Job: hold the spring of a small ball valve inside its glass capsule and let the liquid through. A burette has two such valves, so we need 4,000 a year.

All distances are from the capsule's open end. The bore there is 4.8 mm and smooth, with nothing to hook on. Nothing may stand out of the end, because a screw face or an O-ring closes on it. The spring is 3.5 mm across, of 0.25 mm wire. Its end must rest 1.7 mm inside the capsule and stay central. At full lift the ball comes within 4.9 mm of the open end.

The spring pushes with roughly 0.1 to 0.3 N. The liquid is at 0.5 bar at most and flows at up to 3.6 mL/s. It may be hydrochloric acid, sodium hydroxide, iodine, permanganate, bleach or ethanol, and the closed valve is steamed at 121 °C.

With a smooth glass bore, the retainer has to hold by its own grip. I turn it from PTFE, which bears all the reagents and is soft enough to be pressed into glass.

It is 4.86 mm across in a 4.8 mm bore. The leading 0.4 mm tapers to 4.46 mm, so it starts straight. It is 2.5 mm long, which leaves 2.4 mm to the lifted ball. Even if its hole were blocked, 0.5 bar would push with only 0.05 x 18.1 = 0.9 N.

A cup 3.6 mm wide and 0.8 mm deep centres the spring and puts its end 1.7 mm inside the capsule. The hole through the middle is 2.5 mm. That is smaller than the spring's 3 mm inside diameter, so the wire rests fully on the ledge. At 3.6 mL/s the liquid moves at 3,640/4.9, about 0.74 m/s.

Steam makes the PTFE swell by 4.86 x 0.00013 x 100 = 0.06 mm, which doubles the squeeze. Whether it still grips after many cycles is to be tested.

CAD program (build123d, mm):

```python
"""Spring retainer; z runs from its inner end, 2.5 mm inside the capsule, up to the capsule's open end."""

from build123d import *

THROAT_D = 2.5
VALVE_BORE_R = 2.4
SPRING_D = 3.5
RETAINER_R, RETAINER_L, RETAINER_CUP = VALVE_BORE_R + 0.03, 2.5, 0.8


def section(points):
    """A half section through z from (r, z) points; a third number rounds that corner."""
    with BuildSketch() as sketch:
        Polygon(*[p[:2] for p in points], align=None)
        for r, z, radius in [p for p in points if len(p) == 3]:
            fillet(sketch.vertices().sort_by_distance((r, z, 0))[0], radius)
    return Plane.XZ * sketch.face()


def rod(points):
    """The half section of a solid piece with this outside."""
    return section([(0, points[0][1]), *points, (0, points[-1][1])])


RETAINER_OUT = [(RETAINER_R - 0.2, 0), (RETAINER_R, 0.4), (RETAINER_R, RETAINER_L)]

with BuildPart() as retainer:
    revolve(rod(RETAINER_OUT), Axis.Z)
    Hole(THROAT_D / 2)
    Hole(SPRING_D / 2 + 0.05, RETAINER_CUP)

result = retainer.part
```
